Cables and a suction tube climb the back of a spraying robot as a flat bundle, up to 54 mm wide and 17.8 mm deep, and have to be held against the surface without being crushed. The holder fixes to two M6 threads, 41 mm either side of the bundle's middle; on the plastic tank their distance can be off by 1.5 mm, while on the console's sheet-metal cheeks it is true. It carries only the bundle's weight, gets sprayed and wiped, and is used at three places on each robot, so 60 a year.

A bridge over the bundle, with a foot on each side, holds it without pinching. I laser-cut it from 2 mm 5052-H32 and bend it to a hat section, which needs no tool of its own at 60 a year.

Inside it measures 56 × 18 mm, just over the bundle's 54 × 17.8 mm. The feet rest on the surface, so tightening the screws can't squeeze the cables. The strip is 20 mm wide and 100 mm long over the feet.

Each foot has a slot of 8.6 × 6.6 mm along its length. That gives 1.3 mm either way per M6 screw, together 2.6 mm in their distance, and covers the tank's 1.5 mm. The same piece then fits the cheeks.

The bends have 2 mm inside radius, which leaves the foot flat under the screw's head. Tumbled edges and powder coat protect the cables' sheaths.

The part in CadQuery (millimetres):

```python
"""Cable saddle."""

import cadquery as cq

CLEAR = {3: 3.4, 4: 4.5, 5: 5.5, 6: 6.6, 8: 9.0}
SADDLE = (56, 20, 18)
SADDLE_SCREW_X = 41
SADDLE_SLOT = (CLEAR[6] + 2, CLEAR[6])  # in both feet, for the scatter of the tank's shrinkage
THIN = 2


def both_sides(half):
    return half + [(-x, *rest) for x, *rest in reversed(half)]


side, foot, top, end = (SADDLE[0] + THIN) / 2, THIN / 2, SADDLE[2] + THIN / 2, SADDLE_SCREW_X + 9
outer = both_sides([(-end, THIN), (-side - THIN / 2, THIN), (-side - THIN / 2, SADDLE[2] + THIN)])
inner = both_sides([(-end, 0), (-side + THIN / 2, 0), (-side + THIN / 2, SADDLE[2])])

saddle = (
    cq.Workplane("XZ")
    .polyline(outer + inner[::-1])
    .close()
    .extrude(SADDLE[1] / 2, both=True)
)

# inside of the bends, then outside
saddle = (
    saddle.edges("|Y")
    .filter(lambda e: abs(e.Center().x) < side + THIN and foot < e.Center().z < top)
    .fillet(THIN)
)
saddle = (
    saddle.edges("|Y")
    .filter(lambda e: abs(e.Center().x) < side + THIN and not foot < e.Center().z < top)
    .fillet(2 * THIN)
)

slots = (
    cq.Workplane("XY")
    .pushPoints([(-SADDLE_SCREW_X, 0), (SADDLE_SCREW_X, 0)])
    .slot2D(*SADDLE_SLOT)
    .extrude(THIN)
)

result = saddle.cut(slots)
```
